An edge member for the rear deck of a truck-mounted wind station. It closes the ends of the deck's cross members and passes an outrigger's load into them.

Distances run forward from its rear end.

- Four cross members, 100 wide and 225 deep with 5 mm walls, butt against its inner face at 50, 620, 1,450 and 1,790 mm.
- An outrigger pad, 290 wide and 225 high, is welded to its outer face, centred at 620 mm.
- The pad brings 25 kN upward and 27 kN m that tips the outer face up. The outrigger's foot stands 310 mm behind the pad's centre, which adds 7.8 kN m that bends the beam lengthwise.
- A 5 mm deck sheet lies on top from 12 to 1,380 mm.
- On one side of the truck a 25 mm step bar is welded underneath at 1,300 and 1,630 mm.
- Outer faces of the deck are 1,700 mm apart, those of the cross members' ends 1,500 mm.
- Outdoors, painted with the deck. Eight a year.

The outrigger's moment has to cross this beam to reach the cross member straight behind the pad. I use a closed S355 section, 100 × 225 × 5 mm. Its width fills the space between the cross members' ends and the deck's edge. Its depth matches theirs, so top and bottom walls line up and the moment passes as a push and a pull. Across the beam's width the upward load adds to it: 27 kN m + 25 kN × 0.1 m = 29.5 kN m at the inner face, and 29.5 kN m / 0.22 m = 134 kN. If only the 100 mm strip in line with the cross member works, that is 134 kN / 500 mm² = 268 MPa. The foot's offset adds at most 7.8 kN m / 174 cm³ = 45 MPa lengthwise. Combined by von Mises they make 293 MPa, under the steel's 355. An open channel would twist under the same load.

The tube is 1,840 mm long, flush with the first and last cross members. Both ends are sawn square and there are no holes. Open ends would let rain and road salt reach the bare steel inside, where the deck's paint doesn't get. A 3 mm plate of 94 × 219 mm with 7 mm corners therefore lies over each end, and is welded all round before painting. It leaves a 3 mm ledge of the tube's wall for the weld. With both plates the beam is 1,846 mm long, and stands 3 mm beyond the cross members at each end. The distances above are measured from the tube's rear end, not from the plate's face.

100 × 225 mm is not a stock size. Each of the eight a year is therefore welded from two channels, 100 mm wide and 112.5 mm deep, folded from 5 mm S355MC plate. Their full-penetration seams run along the middle of both sides, and are ground flush where the pad and the cross members sit.

The part in CadQuery (millimetres):

```python
"""Side beam with capped ends, built along z from its tube's rear end. DECK_REAR and CROSS_BEAMS count forward from a point 1620 ahead of that end."""

import cadquery as cq

BEAM = (100, 225, 5)
DECK_REAR = -1620
CROSS_BEAMS = (DECK_REAR + 50, -1000, -170, 170)
CAP_T, CAP_LEDGE = 3, 3  # the ledge round each end cap takes its weld


def hollow_section(section, length, corner=2):
    """A hollow rectangular section; its corners' radius is so many walls."""
    w, h, wall = section
    outer = cq.Workplane("XY").rect(w, h).extrude(length).edges("|Z").fillet(corner * wall)
    inner = (
        cq.Workplane("XY")
        .rect(w - 2 * wall, h - 2 * wall)
        .extrude(length)
        .edges("|Z")
        .fillet((corner - 1) * wall)
    )
    return outer.cut(inner)


def end_cap(section):
    """A plate that closes a hollow section's end, a ledge smaller all round."""
    w, h, wall = section
    return (
        cq.Workplane("XY")
        .rect(w - 2 * CAP_LEDGE, h - 2 * CAP_LEDGE)
        .extrude(CAP_T)
        .edges("|Z")
        .fillet(2 * wall - CAP_LEDGE)
    )


section = BEAM
length = CROSS_BEAMS[-1] + BEAM[0] / 2 - DECK_REAR

part = hollow_section(section, length)
for z in (-CAP_T, length):  # welded all round before painting, to keep rain and salt out
    part = part.union(end_cap(section).translate((0, 0, z)))

result = part
```
